A serving robot's chassis needs a front cover from 20 mm above the floor to 958 mm, where the torso hides it. Dimensions start from the floor under the drive axle's middle. The body's outline is 522 mm wide and reaches 320 mm forward near the hem, and narrows to 194 mm wide with its front at the axle's line at 900 mm. The cover meets the rear panels 152 mm ahead of the axle at 200 mm height, 88 ahead at 500, and 11 behind at 750. On its centre line it takes two 16 mm sensor ports 24 mm apart at 150 mm, a 22 mm sensor body with a 2.7 mm key at 781, a 19 mm button at 827, and a 50 mm opening for sound at 897. It gets knocked by feet and mops. 300 a year; an injection mould of this size can't be paid for.

A piece this tall in small numbers suits vacuum forming: one single-sided tool and ABS sheet, 3 mm thick when finished. Below about 850 mm the side edges stop in front of the body's widest line, and higher up they pass it by less than 5 mm, so the piece lifts straight off its tool.

The router that trims the forming flange leaves a bevel along both edges. The outer face ends 4.6 mm before the inner one, and the groove this makes takes the bead of adhesive at the seam. Above about 820 mm the sides run almost straight back, and the groove fades to less than 0.4 mm deep; there the adhesive goes on the edge itself.

The openings come after forming. Those for the sensors and the button are bored square to the sloping skin, so that flanges seat evenly, and are 0.3 mm larger than the bodies they take. A small notch over the 22 mm sensor's hole receives its key. The sound opening runs level, straight back through the wall.

CAD program (FreeCAD, mm):

```python
"""Skirt front."""

import math
import FreeCAD as App
import Part
from FreeCAD import Vector

TRUNK = [
    (20, 251, -311, -12, 264, 2.4, 2.5, 0, 0), (32, 258, -318, -12, 271, 2.4, 2.5, 0, 0), (55, 261, -320, -12, 274, 2.4, 2.5, 0, 0),
    (120, 261, -310, -10, 273, 2.4, 2.5, 0, 0), (200, 257, -288, -7, 268, 2.4, 2.5, 0, 0), (400, 234, -214, 15, 247, 2.35, 2.5, 0, 0),
    (600, 189, -134, 45, 224, 2.35, 2.5, 0, 0), (720, 152, -89, 61, 207, 2.4, 2.5, 0, 0), (800, 125, -56, 69, 186, 2.45, 2.5, 0, 0.01),
    (860, 106, -26, 73, 165, 2.5, 2.5, 0, 0.035), (900, 97, 0, 77, 152, 2.5, 2.5, 0, 0.035), (950, 93, 13, 82, 148, 2.5, 2.5, 0.01, 0.035),
    (1000, 102, 18, 92, 157, 2.5, 2.4, 0.03, 0.035), (1028, 112, 15, 99, 169, 2.4, 2.4, 0.04, 0.035), (1065, 120, 14, 111, 188, 2.4, 2.4, 0.05, 0.035),
    (1118, 130, 9, 125, 210, 2.3, 2.4, 0.06, 0.035), (1160, 134, 11, 125, 220, 2.3, 2.4, 0.06, 0.035), (1185, 135, 23, 125, 221, 2.3, 2.3, 0.04, 0.035),
    (1208, 132, 43, 125, 218, 2.2, 2.2, 0.01, 0.04), (1225, 112, 62, 129, 214, 2.1, 2.1, 0, 0.05), (1245, 81, 86, 142, 207, 2, 2, 0, 0.06),
    (1262, 54, 106, 154, 200, 2, 2, 0, 0.06), (1276, 39, 119, 160, 196, 2, 2, 0, 0.06), (1284, 36, 122, 160, 195, 2, 2, 0, 0.06)]
HEM_Z = 20
SKIRT_TOP = 958
SKIRT_WALL = 3
BOND = 0.1
APRON_EDGE = [(0, -158), (200, -152), (350, -128), (500, -88), (650, -36), (750, 11), (810, 52), (845, 70), (885, 79), (960, 79)]  # height, y
APRON_BEVEL = 4.6  # where the router takes off the forming flange; the groove takes the adhesive's bead
SPEAKER_Z = 897
SPEAKER_WINDOW = 50
LIGHT_Z = 827
LIGHT_D = 19
RANGER_Z = 781
PORT_Z = 150
PORT_PITCH = 24
PORT_D = 16
BEZEL_BODY_D = 22
BEZEL_KEY = 3


def through(rows, s):
    """The row at s, on curves that pass through the given rows and never overshoot them."""
    k = min(max(sum(r[0] <= s for r in rows) - 1, 0), len(rows) - 2)
    rate = lambda i: [(v - u) / (rows[i + 1][0] - rows[i][0]) for u, v in zip(rows[i], rows[i + 1])]
    slope = lambda i: [2 * p * q / (p + q) if p * q > 0 else 0 for p, q in zip(rate(max(i - 1, 0)), rate(min(i, len(rows) - 2)))]
    h = rows[k + 1][0] - rows[k][0]
    t = (s - rows[k][0]) / h
    return [(1 + 2 * t) * (1 - t) ** 2 * a + t * (1 - t) ** 2 * h * p + t * t * (3 - 2 * t) * b + t * t * (t - 1) * h * q for a, b, p, q in zip(rows[k], rows[k + 1], slope(k), slope(k + 1))]


def on_skin(z, turn, side):
    _, half, front, mid, back, n_front, n_back, crease, draft = through(TRUNK, z)
    c, s = math.cos(math.radians(turn)), math.sin(math.radians(turn))
    side = side or (1 if s > 0 else -1)
    n, depth = (n_back, back - mid) if side > 0 else (n_front, mid - front)
    r = (abs(c) ** n + abs(s) ** n) ** (-1 / n)
    if side < 0:
        r *= 1 + crease * math.exp(-((math.degrees(math.atan2(-s, abs(c))) - 54) / 12) ** 2)
    return r * c * (half - draft * depth * r * s * side), mid + depth * r * s


def skin_normal(z, turn, side=0):
    (x0, y0), (x1, y1), (x2, y2), (x3, y3) = (on_skin(z + dz, turn + dt, side) for dz, dt in ((0, -0.5), (0, 0.5), (-4, 0), (4, 0)))
    return Vector(x1 - x0, y1 - y0, 0).cross(Vector(x3 - x2, y3 - y2, 8)).normalize()


def skin(z, turn, depth=0, side=0):
    """The point at height z that lies depth under the skin; turn runs round the body from its left (0) over its back (90)."""
    n = skin_normal(z, turn, side)
    return Vector(*on_skin(z, turn, side), z) - Vector(n.x, n.y, 0) * (depth / (n.x ** 2 + n.y ** 2))


def skin_plane(z, turn, depth=0):
    """A placement on the skin, its z pointing out and its x level."""
    n = skin_normal(z, turn)
    x = Vector(0, 0, 1).cross(n).normalize()
    return App.Placement(skin(z, turn) - n * depth, App.Rotation(x, n.cross(x), n, "ZXY"))


def turn_at(z, y, depth=0, side=0):
    """The turn on the left side at which the skin reaches y."""
    low, high = -90, 90
    for _ in range(22):
        turn = (low + high) / 2
        low, high = (turn, high) if skin(z, turn, depth, side).y < y else (low, turn)
    return turn


def steps(first, last, count):
    return [first + (last - first) * i / count for i in range(count + 1)]


def curve(points):
    spline = Part.BSplineCurve()
    spline.interpolate(Points=points, Parameters=[float(i) for i in range(len(points))])
    return spline.toShape()


def closed_wire(*runs):
    """Smooth runs of points (a single point is a corner), joined by straight lines."""
    edges = []
    for a, b in zip(runs, runs[1:] + runs[:1]):
        if len(a) > 1:
            edges.append(curve(a))
        edges.append(Part.makeLine(a[-1], b[0]))
    return Part.Wire(edges)


SKIRT_LEVELS = (HEM_Z, 23, 26, 29, 32, 36, 41, 47, 54, 62, 72, 84, 98, 113, *steps(130, 760, 18), 785, 805, 823, 838, *steps(850, 950, 10), SKIRT_TOP)
APRON_LEVELS = sorted([HEM_Z - 6, HEM_Z - 3, *(z for z in SKIRT_LEVELS if not 750 < z < 800), 708, 742, 758, 774, 790])
apron_y = lambda z: through(APRON_EDGE, z)[1]


def apron_section(z):
    edge = apron_y(z)
    outer, inner = turn_at(z, edge - APRON_BEVEL, 0, -1), turn_at(z, edge, SKIRT_WALL, -1)
    x = skin(z, outer, 0, -1).x
    return closed_wire([skin(z, t, 0, -1) for t in steps(outer, -180 - outer, 24)], [Vector(-x, edge, z)], [skin(z, t, SKIRT_WALL, -1) for t in steps(-180 - inner, inner, 24)], [Vector(x, edge, z)])


def shifted(place, x, y):
    return place * App.Placement(Vector(x, y, 0), App.Rotation())


PANEL_PLAY = 0.3
BEZEL_PLACE, SONAR_PLACE = skin_plane(RANGER_Z, -90, -BOND), skin_plane(PORT_Z, -90)
PORTS = [(0, s * PORT_PITCH / 2) for s in (1, -1)]
APRON_HOLES = [(skin_plane(LIGHT_Z, -90), LIGHT_D + PANEL_PLAY), (shifted(BEZEL_PLACE, 0, BEZEL_BODY_D / 2), BEZEL_KEY), (BEZEL_PLACE, BEZEL_BODY_D + PANEL_PLAY),
               *((shifted(SONAR_PLACE, *port), PORT_D + PANEL_PLAY) for port in PORTS)]

part = Part.makeLoft([apron_section(z) for z in APRON_LEVELS], True, False, False, 8)
part = part.cut(Part.makeBox(800, 800, 50, Vector(-400, -500, HEM_Z - 50)))
part = part.cut(Part.makeCylinder(SPEAKER_WINDOW / 2, 100, Vector(0, -50, SPEAKER_Z), Vector(0, 1, 0)))
for seat, d in APRON_HOLES:
    hole = Part.makeCylinder(d / 2, 20, Vector(0, 0, -10))
    part = part.cut(hole.transformed(seat.toMatrix()))

result = part
Part.show(result)
```
